Two pumps hang on a cradle that swings on pins under a robot's floor. I need the cross piece that ties its two side arms to the pair of levers in the middle, where a cylinder pulls.

Datum: the swing axis, at mid-width. The cross piece's centre line lies 125 mm above it and parallel to it. The arms are 6 mm plates whose inner faces stand at 262 mm left and right. The levers are 8 mm plates, inner faces at 11 mm. All four will be cut to suit your section.

The cylinder pulls with up to 8.4 kN, nearly through your centre line and square to it. Fixed posts stand at 285 mm left and right; the floor is 175 mm above the axis. Two water hoses, 207 mm across, pass under the cross piece 132 mm left and right of the middle; their tops reach 101 mm above the axis. Wet and dirty; 50 a year.

The job is mainly bending. Each lever brings in 4.2 kN, 250 mm from the middle of its arm, which makes 1,050 N m.

A round tube 45 × 6 mm has a section modulus of about 6,360 mm³, so it sees 165 MPa; S235 yields at 235. With a 3 mm wall the stress would reach 270, so the wall stays thick. A wider tube would press on the water hoses: the underside of this one, 102.5 mm above the axis, clears them by less than 2 mm. They may still rub when full, so the first cradle must be checked there for chafing. Round tube also passes through plain round holes in arms and levers, and can be welded all round at any angle.

It is sawn to 546 mm. That carries it 5 mm past the outer face of each arm, for a fillet weld there, and leaves 12 mm to the posts. Nothing else is machined. It is powder-coated once the cradle is welded.

The part in FreeCAD (millimetres):

```python
"""Cradle tube, lying along x. The origin is its own middle, 125 mm above the swing axis."""

import FreeCAD as App
import Part
from FreeCAD import Vector

X = Vector(1, 0, 0)
FLANGE_T = 6
CRADLE_D = 45


def pipe(d, t, x0, x1):
    outside = Part.makeCylinder(d / 2, x1 - x0, Vector(x0, 0, 0), X)
    bore = Part.makeCylinder(d / 2 - t, x1 - x0, Vector(x0, 0, 0), X)
    return outside.cut(bore)


ARM_Y = 262
CRADLE_T = 6

half = ARM_Y + FLANGE_T + 5
result = pipe(CRADLE_D, CRADLE_T, -half, half)
Part.show(result)
```
